We need a seal between the wrist's gear case and the motor adapter behind it. Take the gearbox axis as datum. The gearbox is 44 mm in diameter and passes through both the gap and the seal. The two faces are parallel and end up 4 mm apart once the adapter is screwed on.

The case face is round, 81 mm in diameter about the axis, and has a 47 mm bore. From it a slot runs sideways and ends in a 10 mm round, 30 mm from the axis. The adapter has a 10 mm hole at the same place. A 5 mm bundle of motor leads passes there. The adapter's face reaches 44 mm from the axis on that side and 28 mm on the other three.

Welding fume and grinding dust must stay out of case and lead port. Nothing moves once it is assembled. The seal has to stay in place while the adapter is fitted. 400 a year.

Two faces with a 4 mm gap and no groove call for a soft flat seal. I cut it from 6 mm closed-cell foam, which is squeezed by a third and follows a painted cast face without much screw force.

One piece closes both openings. A 56 mm round surrounds the gearbox and a 20 mm round surrounds the port, joined by tangents. The 56 mm just fills the adapter's width, and leaves 4.5 mm of foam on the case face outside the 47 mm bore. The tangents cover the slot between bore and port.

The large hole is 43.6 mm, 0.4 mm under the gearbox, so the seal grips it and stays put during assembly. The port hole is 7 mm, which leaves 1 mm round the 5 mm bundle. Between the two holes 4.7 mm of foam remains.

The model, in OpenSCAD:

```openscad
// Case seal. Drawn as cut, so that it reaches into case and adapter by its squeeze.
//
// The gearbox axis runs along X at y = 0, z = -78. The lead port lies on its +Y side, and the gap runs from x = 138 to 142.

$fn = 96;

J6_MODULE = 1;
J6_TEETH = [68, 88];
J6_DROP = J6_MODULE * (J6_TEETH[0] + J6_TEETH[1]) / 2;
GEAR_CASE_BACK = 142;
LEAD_PORT = [10, [30, -J6_DROP]];
GEARHEAD_D = 44;
GEARHEAD_X = [138, 197];
// foam between gear case and adapter: bore, and diameters round gearhead and port
CASE_SEAL = [GEARHEAD_D - 0.4, 56, 20];
CASE_SEAL_T = 6;
J6_MOTOR = [0, -J6_DROP];

bore = CASE_SEAL[0];
d = CASE_SEAL[1];
port_d = CASE_SEAL[2];
middle = (GEARHEAD_X[0] + GEAR_CASE_BACK) / 2;
span = [middle - CASE_SEAL_T / 2, middle + CASE_SEAL_T / 2];

// Two circles and the tangents between them.
module wrapped(d1, at1, d2, at2) {
    hull() {
        translate(at1) circle(d = d1);
        translate(at2) circle(d = d2);
    }
}

// A profile in Y and Z, extruded along X over a span.
module plate(span) {
    translate([span[0], 0, 0])
        rotate([90, 0, 90])
            linear_extrude(height = span[1] - span[0])
                children();
}

plate(span)
    difference() {
        wrapped(d, J6_MOTOR, port_d, LEAD_PORT[1]);
        translate(J6_MOTOR) circle(d = bore);
        translate(LEAD_PORT[1]) circle(d = LEAD_PORT[0] - 3);
    }
```
